Four of these contacts sit side by side at 2.8 mm pitch in a stacking plug, 400,000 a year, and each joins one core of a flat lead, 1.4 mm thick with a stranded 0.6 mm conductor, to the contact below and to the plug above. From the plug's centre and lower rim, the core lies at a height of 4.3, a plastic groove at x 2.9, 2.0 wide and 0.32 thick, holds the contact from 2.9 up, a channel from x 4.2 outward, 1.8 wide at the top and 1.67 at its foot, gives the spring room to move, between groove and channel the plastic is cut down to 7.2, also 1.8 wide at the top, the bar's top is at 8.4, and the mating face below lies at x 5.3 and ends at 2.0; the contact must offer the same face 6.4 mm higher. It carries 1.4 A in use and 3.2 A briefly, and it must not push the plug off its studs.

To leave the plug seated, the spring has to press sideways. The contact is a staple of 0.35 mm phosphor bronze: a fork, a bridge over the bar and a long leg. At 400,000 a year a progressive die makes it, and nickel plating protects it.

The leg leans in by 3 degrees, so the face below pushes it out by about 0.65 mm and it presses with about 1.5 N. At its root, 1.5 x 7.4 / (1.5 x 0.35² / 6) = 360 MPa, which hard bronze strip stands. The toe is flared to ride over the face below. The leg's upper end is the face for the next plug.

The fork has a 0.45 mm slot for the 0.6 mm conductor, with a wider mouth. It cuts through the insulation as it is pressed in, so nothing is stripped or soldered. Barbs 2.08 mm wide hold it in the 2.0 mm groove.

The model, in CadQuery:

```python
"""Plug contact. Staple of bronze strip. Its leg wipes sideways on the contact of the plug or socket below, so it does not lift the plug."""

import math
import cadquery as cq

GRID = 8
PLUG_H = 6.4
BAR_H = 2
CONTACT_T = 0.35
CONTACT_R = 0.7
CONTACT_W, CONTACT_TOE_W, CONTACT_TAPER_Z = 1.5, 1.3, (2.2, 4)
CONTACT_FACE_X, CONTACT_LEAN = 5.3, 3  # the face of the contact below pushes the leg out by 0.65, with 1.5 N
CONTACT_TOE_Z, CONTACT_TIP_Z, CONTACT_FLARE = 0.8, 0.2, 45
FORK_X, FORK_W, FORK_Z = 2.9, 1.9, (2.9, 7.2)
FORK_SLOT, FORK_SLOT_TOP, FORK_MOUTH_W, FORK_MOUTH_H = 0.45, 5.1, 1.1, 0.6  # for a stranded conductor of 0.6
FORK_BARB_W = 2.08
FORK_BARB_Z = (5.2, 5.8)
CHANNEL_X = 4.2


def contact_line():
    """Middle line of a contact in x and z: fork, bridge, spring leg, flared toe."""
    top, face = PLUG_H + BAR_H - CONTACT_T / 2, CONTACT_FACE_X - CONTACT_T / 2
    toe = face - (top - CONTACT_TOE_Z) * math.tan(math.radians(CONTACT_LEAN))
    tip = toe + (CONTACT_TOE_Z - CONTACT_TIP_Z) * math.tan(math.radians(CONTACT_FLARE))
    return [(FORK_X, FORK_Z[0]), (FORK_X, top), (face, top), (toe, CONTACT_TOE_Z), (tip, CONTACT_TIP_Z)]


def contact_side(distance):
    """One side of the strip in x and z, with sharp bends, at a distance to the left of the middle line."""
    points = [cq.Vector(x, z) for x, z in contact_line()]
    runs = [(b - a).normalized() for a, b in zip(points, points[1:])]
    normals = [cq.Vector(-run.y, run.x) for run in runs]
    before, after = normals[:1] + normals, normals + normals[-1:]
    return [p + (m + n) * (distance / (1 + m.dot(n))) for p, m, n in zip(points, before, after)]


def fork_edge():
    """One edge of the fork as (half width, z), from its tip to its shoulder."""
    foot, shoulder = FORK_Z
    return [(FORK_W / 2, foot), (FORK_W / 2, FORK_BARB_Z[0]), (FORK_BARB_W / 2, FORK_BARB_Z[1]), (FORK_W / 2, FORK_BARB_Z[1]), (FORK_W / 2, shoulder), (CONTACT_W / 2, shoulder)]


def fork_slot():
    """One side of the slot that cuts through the insulation, as (half width, z)."""
    return [(FORK_MOUTH_W / 2, FORK_Z[0]), (FORK_SLOT / 2, FORK_Z[0] + FORK_MOUTH_H), (FORK_SLOT / 2, FORK_SLOT_TOP)]


def blank_half(half, reach):
    """Half of the blank, from the middle of the bridge outwards."""
    half = half + [(CONTACT_W / 2, top)]
    outline = half + [(-y, z) for y, z in reversed(half)]
    return cq.Workplane("YZ").workplane(offset=middle).polyline(outline).close().extrude(reach)


def bend(body, corners, radius):
    """Round the edges across the strip at these corners."""
    edges = [body.edges(cq.selectors.NearestToPointSelector((p.x, 0, p.y))).val() for p in corners]
    return body.newObject(edges).fillet(radius)


top, middle = PLUG_H + BAR_H, (FORK_X + CHANNEL_X) / 2
leg_edge = [(CONTACT_TOE_W / 2, 0), (CONTACT_TOE_W / 2, CONTACT_TAPER_Z[0]), (CONTACT_W / 2, CONTACT_TAPER_Z[1])]
# its outline, seen along the plug
blank = blank_half(fork_slot()[::-1] + fork_edge(), -GRID).union(blank_half(leg_edge, GRID))

left, right = contact_side(CONTACT_T / 2), contact_side(-CONTACT_T / 2)
contact = cq.Workplane("XZ").polyline(left + right[::-1]).close().extrude(FORK_W, both=True)
contact = bend(contact, [left[1], left[2], right[3]], CONTACT_R + CONTACT_T)
contact = bend(contact, [right[1], right[2], left[3]], CONTACT_R)

result = contact.intersect(blank)
```
